A small motor inside a robot thumb bends it by drawing a nut along this spindle. 1,000 a year, greased, indoors.

Datum: the spindle's driven end, z = 0.
- Gearhead: a hexagon 1.97 mm across flats reaches to z = 1.5. It must float and carry no thrust.
- Near bearing: a bush with a 4 mm bore, whose thrust face is at z = 2.5.
- Far bearing: a flat bronze stop, 1.9 mm across, at z = 22.03.
- Nut: M4 × 0.7, 6 mm long, centred at z = 18.8 with the thumb open; it travels 8.1 mm toward the motor.
- The spindle passes a 6.5 mm bore on its way in.
- Loads at the drive's limit: 120 N toward the far stop and 50 N·mm of torque. Speed at rated load: about 690 rpm.
- The load must not turn the spindle back.

Thrust has to stay out of the gearhead, so the spindle is held between two bearing faces and only torque comes through the hexagon. I turn it in stainless 303, thread it, and broach the socket.

The journal is 3.94 mm across and 2.5 mm long. The 2.03 mm hexagon socket is hidden inside it, 1.8 mm deep, so the running surface stays unbroken. A 4.8 mm collar behind the journal meets the bush's face. At the other end the flat tip meets the stop with 0.03 mm of play: 120 N on 2.8 mm² is 42 MPa.

A relief of 2.94 mm gives the threading tool its run-out. It lies on the motor's side of the nut, so in a grip it carries only the torque, at about 10 MPa of shear.

The M4 thread covers z = 5.3 to 22, so the nut never reaches the relief. Its angle of about 3.6° is low enough to lock with ordinary friction.

CAD program (FreeCAD, mm):

```python
"""Thumb lead screw."""

import math

import FreeCAD as App
import Part
from FreeCAD import Vector

RUN = 0.03
BUSH_PLAY = 0.06
LEAD_IN = 0.3
SCREW_D = 4
COLLAR_RING = 4.8
JOURNAL_D = 4
JOURNAL_LENGTH = 2.5
CUP_BORE = 3
DRIVE_HEX, DRIVE_DEPTH, DRIVE_DRILL, DRIVE_MOUTH = 2, 1.8, 2.3, 2.6  # the closed socket inside a journal, in which a gearhead's hexagon floats


def turned(points, at=Vector(0, 0, 0), way=Vector(0, 0, 1)):
    """Revolves (radius, length) about a line."""
    corners = [at + Vector(1, 0, 0) * r + way * length for r, length in points]
    face = Part.Face(Part.makePolygon(corners + corners[:1]))
    return face.revolve(at, way, 360)


def countersunk(at, way, d, head, depth):
    return turned([(0, 0), (head / 2, 0), (d / 2, (head - d) / 2), (d / 2, depth), (0, depth)], at, way)


JOURNAL_R = (JOURNAL_D - BUSH_PLAY) / 2
RELIEF_R = (CUP_BORE - BUSH_PLAY) / 2
JOURNAL = [(JOURNAL_R - LEAD_IN, 0), (JOURNAL_R, LEAD_IN), (JOURNAL_R, JOURNAL_LENGTH), (COLLAR_RING / 2, JOURNAL_LENGTH)]
RELIEF, THUMB_SCREW_END = (3.3, 5.3), 22


def threaded_length(end):
    r = SCREW_D / 2
    return [(COLLAR_RING / 2, RELIEF[0]), (RELIEF_R, RELIEF[0]), (RELIEF_R, RELIEF[1]), (r, RELIEF[1]), (r, end - r + RELIEF_R), (RELIEF_R, end)]


THUMB_SCREW = [*JOURNAL, *threaded_length(THUMB_SCREW_END)]


def hexagon(across, z):
    r = across / 2 / math.cos(math.radians(30))
    corners = [Vector(r * math.cos(math.radians(60 * i)), r * math.sin(math.radians(60 * i)), z) for i in range(6)]
    return Part.Face(Part.makePolygon(corners + corners[:1]))


profile = THUMB_SCREW

foot = profile[0][1]
part = turned([(0, foot), *profile, (0, profile[-1][1])])
part = part.cut(countersunk(Vector(0, 0, foot), Vector(0, 0, 1), DRIVE_HEX, DRIVE_MOUTH, DRIVE_DRILL))
part = part.cut(hexagon(DRIVE_HEX + RUN, foot).extrude(Vector(0, 0, DRIVE_DEPTH)))

result = part.removeSplitter()
Part.show(result)
```
